Design the girder that carries a cart's front end past its swinging casters, one on each side.

Datum: caster swivel axis for x, cart centre for y, floor for z. The girder joins a stiff cross box at x +335 and the front cross plate at x -335, under a 10 mm deck at z 540. The box has a stiffener at y 780, which your girder should line up with.

The caster swivels at y 640. Its bearing reaches z 382 within 148 mm of the axis, its fork z 350 within 175, and its wheels z 300 within 327. All this rises up to 14 mm as the carrying beam rocks. That beam ends at y 760 and is taller than the bearing.

With the casters swung forward, a load set down by crane pushes the front plate up with 32.6 kN at each girder. We need 200 a year.

What limits this girder is the caster below it. I make it a single upright plate of 20 mm S235, laser-cut and centred on y 780, in line with the box's stiffener and 10 mm outside the level carrying beam.

Over the bearing its lower edge is at z 410, which leaves 14 mm when the beam rocks, and the depth is 130 mm. From 100 mm behind the swivel it deepens to 240 mm at the box, where the bending is greatest and the caster reaches less high. A 200 mm radius eases the knee.

At the knee, 32.6 kN × 0.445 m = 14.5 kN m. With a 200 mm strip of deck as upper flange that is about 150 MPa. At the root, where the cut corner leaves 224 mm of depth, 22.2 kN m on the plate alone gives 133 MPa.

The upper corners are cut off by 16 mm, clear of the frame's weld seams.

The part in CadQuery (millimetres):

```python
"""Bay girder, drawn flat: x from the swivel axis, y up from the floor, z through the plate's thickness."""

import cadquery as cq

DECK_T = 10
DECK_Z = 550
UNDER = DECK_Z - DECK_T
WEB_T = 20
BAY = 335
GIRDER_Z = 410
GIRDER_ROOT_Z = 300
GIRDER_KNEE, GIRDER_KNEE_R = 100, 200  # it deepens from so far behind the swivel, clear of the fork and its wheels
SNIPE = 8


girder = (
    cq.Workplane("XY")
    .polyline([(-BAY, GIRDER_Z), (GIRDER_KNEE, GIRDER_Z), (BAY, GIRDER_ROOT_Z), (BAY, UNDER), (-BAY, UNDER)])
    .close()
    .extrude(WEB_T)
    .edges(cq.selectors.NearestToPointSelector((GIRDER_KNEE, GIRDER_Z, WEB_T / 2)))
    .fillet(GIRDER_KNEE_R)
    .edges("|Z")
    .edges(">Y")
    .chamfer(2 * SNIPE)  # clear of the seams
)

result = girder
```
